Top of a portable fibre splicer, from which the rest hangs. Datum: x from the centre plane, y rearward, z up from the ground (mm).
- Body: rim z 93.5, screws (±55.2,−35), (±55.2,42), (±20,55.7).
- Splicing unit below: seats z 96, screws (30,37), (46,−10), (−30,−25), (−46,22). About (0,6), holders ±53 x ±9 and electrode seats ±10 x ±26.2 pass through.
- Cover: 3.5 pivots on y −27.7, z 116.6; magnets 5 x 3 at (±22,24); Hall switch at (42.5,21.5); 2.5 foam seal under a rim at z 110.7.
- Monitor: 8 mm hinges with flats, 0.2 N m each, x 45–62.5 on y −65, z 103.3.
- Hot oven on top, screws (±53,50); 25 mm fan below at (−38.7,47.5).
- Keys (±50,−49), (−37,−44), (37,−43.5), (±23.5,−49) and lamps (±6,−49.5); their board at z 103.5.
- Strap: M3 at y −4.5 and 16.5, z 98; 30 N a side.
- Side bumpers: M3 at y 53, z 97.3; their front screws go into the ends of the monitor's hinges.
- 3,000 a year.

So many seats must keep their places to each other that one moulding should hold them all. Glass-filled PBT suits it: stiff, and it stands the warmth under the oven.

- The shell is a tray 16.5 deep with 2.5 walls and 1° of draft. Its inside corners have a radius of 1.25.
- The cross-shaped opening leaves 0.6 round holders and electrode seats, so the moving holders never touch it.
- Monitor knuckles are 12.6 across, which leaves 2.3 round each hinge. The seats have flats and are 0.06 tight, so the hinge can't turn in them.
- The cover's lugs have 3.7 bores for the 3.5 pivots, and a tab in front of the cover stops it when open.
- A groove 1.1 deep takes the foam. With the rim at z 110.7 it is squeezed from 2.5 to 1.8.
- Bosses for the body and the splicing unit are 6.4 across with 2.3 pilots for tapping screws.
- The strap's inserts sit in bosses that stand out from the side wall.

The model, in FreeCAD:

```python
"""Deck."""

import math

import FreeCAD as App
import Part
from FreeCAD import Vector

UP = Vector(0, 0, 1)
DOWN = Vector(0, 0, -1)
RIGHT = Vector(1, 0, 0)
DRAFT = 1
TALL_DRAFT = 0.6
SHUT_DRAFT = 3  # of an edge along which a mould's halves shut on each other
REAR = 63
CORNER = 3.5
NECK = 93.5
DECK_Z = 110
DECK_X, DECK_FRONT, SKIN = 62.5, -58.2, 2.5
UNDER_DECK = DECK_Z - SKIN
BODY_SCREWS, PANEL_SCREWS = [(55.2, -35), (55.2, 42)], [(20, 55.7)]
BOSS, PILOT, SMALL_BOSS, SMALL_PILOT = 6.4, 2.3, 4.6, 1.75  # for tapping screws 2.9 and 2.2
TILT_Y, TILT_Z = -65, 103.3  # monitor's axis, on which each bumper's front screw lies too
UPPER_SCREW = (53, 97.3)
STRAP_Y, STRAP_Z, STRAP_X, STRAP_PITCH = 6, 98, 66.2, 21
KNUCKLE_R = 6.3
MIDDLE_KNUCKLE, OUTER_KNUCKLE = 14.7, (45, 58.8)
HINGE_D = 8
HINGE_AF = 7
KEYS = [(-50, -49, 10, 8, 1.5), (-37, -44, 9, 9, 4.4), (-23.5, -49, 11, 8, 1.5), (23.5, -49, 11, 8, 1.5), (37, -43.5, 11, 8, 3.9), (50, -49, 10, 8, 1.5)]
LAMPS = [(-6, -49.5, 6.5, 3.4, 1), (6, -49.5, 6.5, 3.4, 1)]
KEY_BOARD_Z = 103.5
KEY_SCREWS = [(14, -43), (48.5, -40.7)]
LIFT_Y = -27.7
LIFT_Z = 116.6
LIFT_R = 6.2
SEAT_Z = 112.5
GASKET_Z = 108.9
COVER_KNUCKLE, DECK_LUG = (41.4, 51.2), (51.5, 62.2)
PIVOT_D = 3.5
PIVOT_SEAT = 60
HUMP_EDGE = [(17, -29.6), (19.5, -26.5), (19.5, 34), (16.5, 37.4)]
WING_EDGE = [(38, -25.5), (59.5, -17.5), (59.5, 22.5), (34, 32)]
NOTCH_X = 7
STOP_TAB = (-8.7, 8.7, -36, -30.3)
MAGNET_D, MAGNET_T, CATCHES = 5, 3, [(22, 24), (-22, 24)]  # each pair pulls 6.7 N
HALL, HALL_Z, LAMP_LEAD = (42.5, 21.5), 112.2, (17, -17.5)  # the switch lets go once the cover has opened 4 degrees
FIBRE_Y, FIBRE_Z = 6, 112
BENCH_TOP = -16
BENCH_SCREWS = [(30, 31), (46, -16)]
STROKE = 2
FEED_Y = 17.5
LUG_X = (24, 27)
STAGE_X = (21, 52)
STAGE_TOP = -5
HOLDER_X = (12, 51)
HOLDER_W = 18
CABLE_W = 3.4
SEAT_X = 10
SEAT_Y = (10, 26.2)
OVEN_Y = (39, 62)
OVEN_LINE = 50
OVEN_SCREW_X = 53
OVEN_LEAD = (-12, 55)
FAN_AT = (-38.7, 47.5)
FAN_Z = 103.5
FAN_S = 25
FAN_HOLES = 20


def pair(*solids):
    """Bodies of the right half, and their mirror images."""
    return [*solids, *(s.mirror(Vector(0, 0, 0), RIGHT) for s in solids)]


def polygon(points):
    return Part.Face(Part.makePolygon([*points, points[0]]))


def across(points, x0, x1):
    """An outline in y and z, run along x."""
    return polygon([Vector(x0, y, z) for y, z in points]).extrude(Vector(x1 - x0, 0, 0))


def upright(solid):
    return [e for e in solid.Edges if e.BoundBox.ZLength > 0.1]


def outline(x0, x1, y0, y1, z, r=0):
    """A level rectangle, with round corners if r is given."""
    if not r:
        return Part.makePolygon([Vector(x, y, z) for x, y in ((x0, y0), (x1, y0), (x1, y1), (x0, y1), (x0, y0))])
    corners = [(x1 - r, y1 - r, 0), (x0 + r, y1 - r, 90), (x0 + r, y0 + r, 180), (x1 - r, y0 + r, 270)]
    arcs = [Part.makeCircle(r, Vector(x, y, z), UP, a, a + 90) for x, y, a in corners]
    edges = []
    for arc, following in zip(arcs, arcs[1:] + arcs[:1]):
        edges += [arc, Part.makeLine(arc.valueAt(arc.LastParameter), following.valueAt(following.FirstParameter))]
    return Part.Wire(edges)


def block(x0, x1, y0, y1, z0, z1, taper=0, r=0):
    """The outline lies at z0, and is drawn in by the taper on its way to z1."""
    if taper:
        d = abs(z1 - z0) * math.tan(math.radians(taper))
        end = outline(x0 + d, x1 - d, y0 + d, y1 - d, z1, r - d if r else 0)
        return Part.makeLoft([outline(x0, x1, y0, y1, z0, r), end], True, True)
    box = Part.makeBox(x1 - x0, y1 - y0, abs(z1 - z0), Vector(x0, y0, min(z0, z1)))
    return box.makeFillet(r, upright(box)) if r else box


def rod(start, way, d, length, taper=0):
    if taper:
        tip = d / 2 - length * math.tan(math.radians(taper))
        return Part.makeCone(d / 2, tip, length, Vector(*start), way)
    return Part.makeCylinder(d / 2, length, Vector(*start), way)


def posts(places, d, z0, z1, taper=0):
    return [rod((x, y, z0), UP if z1 > z0 else DOWN, d, abs(z1 - z0), taper) for x, y in places]


def both(points):
    """Points of the right half, and their mirror images."""
    return [*points, *((-x, y) for x, y in points[::-1])]


def twice(points):
    """Points of the right half, and the same turned half round."""
    return [*points, *((-x, -y) for x, y in points)]


def knuckle(y, z, r, x0, x1, web):
    """A round hinge knuckle with its web, drafted at both ends."""
    low = min(z - r, *(p[1] for p in web))
    solid = rod((x0, y, z), RIGHT, 2 * r, x1 - x0).fuse(across(web, x0, x1))
    return solid.common(block(x0, x1, y - 20, y + 20, low, z + r + 1, TALL_DRAFT))


def deck_room():
    room = block(SKIN - DECK_X, DECK_X - SKIN, DECK_FRONT + SKIN, REAR - SKIN, NECK, UNDER_DECK, DRAFT)
    return room.makeFillet(SKIN / 2, [e for e in room.Edges if e.BoundBox.ZMax > NECK + 1])


def key_shapes(keys, grow, z0, z1):
    return [block(x - w / 2 - grow, x + w / 2 + grow, y - d / 2 - grow, y + d / 2 + grow, z0, z1, r=r + grow) for x, y, w, d, r in keys]


def from_splice(points):
    return [(x, FIBRE_Y + y) for x, y in twice(points)]


def gasket_groove(play):
    """It follows the cover's rim, with a tab under the front recess and under each knuckle."""
    def sheet(edge, grow):
        face = polygon([Vector(x, y, GASKET_Z) for x, y in both(edge)])
        return face.makeOffset2D(grow, join=2).extrude(Vector(0, 0, DECK_Z - GASKET_Z))

    x0, x1 = COVER_KNUCKLE
    groove = sheet(WING_EDGE, 0.3 + play).fuse(sheet(HUMP_EDGE, 0.3 + play))
    groove = groove.cut(sheet(WING_EDGE, -2.9 - play)).cut(sheet(HUMP_EDGE, -2.9 - play))
    for a, b, y0, y1 in ((-NOTCH_X - 2.6, NOTCH_X + 2.6, -28, -23.5), (x0, x1, LIFT_Y + 2, -20), (-x1, -x0, LIFT_Y + 2, -20)):
        groove = groove.fuse(block(a - play, b + play, y0 - play, y1 + play, GASKET_Z, DECK_Z))
    return groove


def deck_cores():
    """Hollows under the middle knuckle, the cover's lugs and its stop, notches for the screen's lead, and room for the grommet and the stages' arms."""
    x0, x1, y0, y1 = STOP_TAB
    arm = block(STAGE_X[0] - 3, LUG_X[1] + 3, 9, FEED_Y + 5.5, -6, STAGE_TOP + 1.1, r=1)
    splice = Vector(0, FIBRE_Y, FIBRE_Z)
    return [
        block(2 - MIDDLE_KNUCKLE, MIDDLE_KNUCKLE - 2, TILT_Y - 3, DECK_FRONT, NECK, TILT_Z + 3.5, DRAFT, 1),
        block(5, 11, DECK_FRONT - 1, DECK_FRONT + 3.5, NECK, NECK + 5, DRAFT),
        block(-MIDDLE_KNUCKLE - 0.7, MIDDLE_KNUCKLE + 0.7, TILT_Y - 2.6, TILT_Y + 2.6, NECK, TILT_Z + 2, SHUT_DRAFT),
        *posts([LAMP_LEAD], 10, UNDER_DECK - 1, DECK_Z - 1.5),
        arm.translated(splice),
        arm.rotated(Vector(0, 0, 0), UP, 180).translated(splice),
        block(x0 + 1.8, x1 - 1.8, y0 + 1.8, y1 - 1.8, UNDER_DECK - 1, DECK_Z + 1.3, DRAFT),
        *pair(block(DECK_LUG[0] + 2.3, PIVOT_SEAT - 1.6, LIFT_Y - 3.6, LIFT_Y + 3.6, UNDER_DECK - 1, LIFT_Z + 3, DRAFT, 1)),
    ]


def deck_side_holes():
    """Seats of the right side: torque hinge, cover's pivot and threaded inserts."""
    x0, flat = OUTER_KNUCKLE[0] - 0.1, (HINGE_AF - 0.06) / 2
    hinge = rod((x0, TILT_Y, TILT_Z), RIGHT, HINGE_D - 0.06, 70 - x0)
    return [
        hinge.common(block(x0 - 1, 71, TILT_Y - HINGE_D, TILT_Y + HINGE_D, TILT_Z - flat, TILT_Z + flat)),
        rod((DECK_LUG[0] - 0.1, LIFT_Y, LIFT_Z), RIGHT, PIVOT_D + 0.2, 20),
        rod((PIVOT_SEAT, LIFT_Y, LIFT_Z), RIGHT, 5.9, 10),
        rod((DECK_X - 4.8, *UPPER_SCREW), RIGHT, 4, 12),
        *(rod((DECK_X - 3, y, STRAP_Z), RIGHT, 4, 12) for y in STRAP_SCREWS),
    ]


STRAP_SCREWS = [STRAP_Y - STRAP_PITCH / 2, STRAP_Y + STRAP_PITCH / 2]
FAN_SCREWS = [(FAN_AT[0] + s * FAN_HOLES / 2, FAN_AT[1] + FAN_HOLES / 2) for s in (-1, 1)]


def tilt_knuckle(x0, x1):
    web = [(TILT_Y, TILT_Z + KNUCKLE_R), (DECK_FRONT + 1, TILT_Z + KNUCKLE_R), (DECK_FRONT + 1, NECK), (DECK_FRONT, NECK), (DECK_FRONT - 0.6, TILT_Z - 3), (TILT_Y, TILT_Z - 3)]
    return knuckle(TILT_Y, TILT_Z, KNUCKLE_R, x0, x1, web)


lift_web = [(LIFT_Y - LIFT_R - 0.1, DECK_Z - 1), (LIFT_Y + LIFT_R + 0.1, DECK_Z - 1), (LIFT_Y + LIFT_R, LIFT_Z), (LIFT_Y - LIFT_R, LIFT_Z)]
x, y = SEAT_X + 0.6, HOLDER_W / 2 + 0.6
opening = [(x, -SEAT_Y[1] - 0.6), (x, -y), (HOLDER_X[1] + STROKE + 0.6, -y), (HOLDER_X[1] + STROKE + 0.6, y), (x, y), (x, SEAT_Y[1] + 0.6)]

deck = block(-DECK_X, DECK_X, DECK_FRONT, REAR, NECK, DECK_Z, DRAFT, CORNER).cut(deck_room())
deck = deck.fuse([tilt_knuckle(-MIDDLE_KNUCKLE, MIDDLE_KNUCKLE), *pair(tilt_knuckle(*OUTER_KNUCKLE))])
deck = deck.fuse([*pair(knuckle(LIFT_Y, LIFT_Z, LIFT_R, *DECK_LUG, lift_web)), block(-9, 9, TILT_Y - 2.5, DECK_FRONT + 1, TILT_Z + 5, DECK_Z, DRAFT)])
seam, r = sum(DECK_LUG) / 2, LIFT_R - 0.6
groove = (
    block(seam - 0.5, seam + 0.5, LIFT_Y - 8, LIFT_Y + 8, LIFT_Z + 8, LIFT_Z - 2.5)
    .cut(block(0, 70, LIFT_Y - r, LIFT_Y + r, DECK_Z, LIFT_Z))
    .cut(rod((0, LIFT_Y, LIFT_Z), RIGHT, 2 * r, 70))
)
deck = deck.cut(pair(groove))
deck = deck.fuse(block(*STOP_TAB, DECK_Z, DECK_Z + 3.3, DRAFT, 1))
guide = [(CABLE_W / 2, 0), (4.6, 0), (3.6, 2.3), (CABLE_W / 2 + 0.3, 2.3)]
deck = deck.fuse(pair(*(across([(FIBRE_Y + s * y, DECK_Z + z) for y, z in guide], 60.2, 62) for s in (-1, 1))))  # fibre guides
deck = deck.fuse(pair(*(rod((DECK_X - 1, y, STRAP_Z), RIGHT, 7.6, STRAP_X - DECK_X + 1, DRAFT) for y in STRAP_SCREWS)))
deck = deck.fuse(pair(block(DECK_X - 4.6, DECK_X - 1, UPPER_SCREW[0] - 4, UPPER_SCREW[0] + 4, UNDER_DECK, NECK, TALL_DRAFT)))

# Under the cover and the oven: magnet seats, a kerb round the heaters' leads, the gasket's groove, and an opening that the holders fill
deck = deck.fuse([*posts(CATCHES, MAGNET_D + 3, DECK_Z, SEAT_Z, DRAFT), *posts([HALL], 7, DECK_Z, HALL_Z, DRAFT), *posts([OVEN_LEAD], 7, DECK_Z, DECK_Z + 3, DRAFT)])
deck = deck.cut([*posts(CATCHES, MAGNET_D + 0.1, SEAT_Z - MAGNET_T, SEAT_Z), *posts([HALL], 4.1, HALL_Z - 2, HALL_Z), gasket_groove(0.1)])
window = polygon([Vector(x, FIBRE_Y + y, UNDER_DECK) for x, y in both(opening)]).extrude(Vector(0, 0, SKIN))
deck = deck.cut(window.makeFillet(1, upright(window)))

# Underside: bosses, the fan's duct and ways for cables
fan_axis = Vector(*FAN_AT, 0)
duct = rod((*FAN_AT, UNDER_DECK), DOWN, FAN_S - 0.4, UNDER_DECK - FAN_Z, DRAFT)
deck = deck.fuse(duct.rotated(fan_axis, UP, -45))  # its seam lies inside a screw boss
deck = deck.cut(rod((*FAN_AT, FAN_Z), UP, FAN_S - 3, UNDER_DECK - FAN_Z, DRAFT))
deck = deck.cut(block(FAN_AT[0] - 8, FAN_AT[0] + 8, OVEN_Y[0] + 2.5, FAN_AT[1] + 6.5, UNDER_DECK, DECK_Z, r=3))
for places, d, pilot, foot in (
    (both(BODY_SCREWS + PANEL_SCREWS), BOSS, PILOT, NECK),
    (from_splice(BENCH_SCREWS), BOSS, PILOT, FIBRE_Z + BENCH_TOP),
    (both(KEY_SCREWS), SMALL_BOSS, SMALL_PILOT, KEY_BOARD_Z),
):
    deck = deck.fuse(posts(places, d, UNDER_DECK, foot, TALL_DRAFT))
    deck = deck.cut(posts(places, pilot, foot, min(foot + 12, DECK_Z - 1), TALL_DRAFT))
# The fan's bosses run into its duct, and are swung round its axis so that their seams lie inside it
fan_boss = rod((FAN_AT[0] + FAN_HOLES / math.sqrt(2), FAN_AT[1], UNDER_DECK), DOWN, SMALL_BOSS, UNDER_DECK - FAN_Z, TALL_DRAFT)
deck = deck.fuse([fan_boss.rotated(fan_axis, UP, angle) for angle in (45, 135)])
deck = deck.cut(posts(FAN_SCREWS, SMALL_PILOT, FAN_Z, min(FAN_Z + 12, DECK_Z - 1), TALL_DRAFT))
deck = deck.cut(posts(both([(OVEN_SCREW_X, OVEN_LINE)]), 2.4, UNDER_DECK, DECK_Z))
deck = deck.cut([*posts([HALL], 2, UNDER_DECK, SEAT_Z), *posts([OVEN_LEAD], 4, DECK_Z + 3, UNDER_DECK, DRAFT), *posts([LAMP_LEAD], 5, UNDER_DECK, DECK_Z)])
deck = deck.cut(key_shapes(KEYS + LAMPS, 0.1, UNDER_DECK, DECK_Z))
deck = deck.cut([*deck_cores(), *pair(*deck_side_holes())])

result = deck.removeSplitter()
Part.show(result)
```
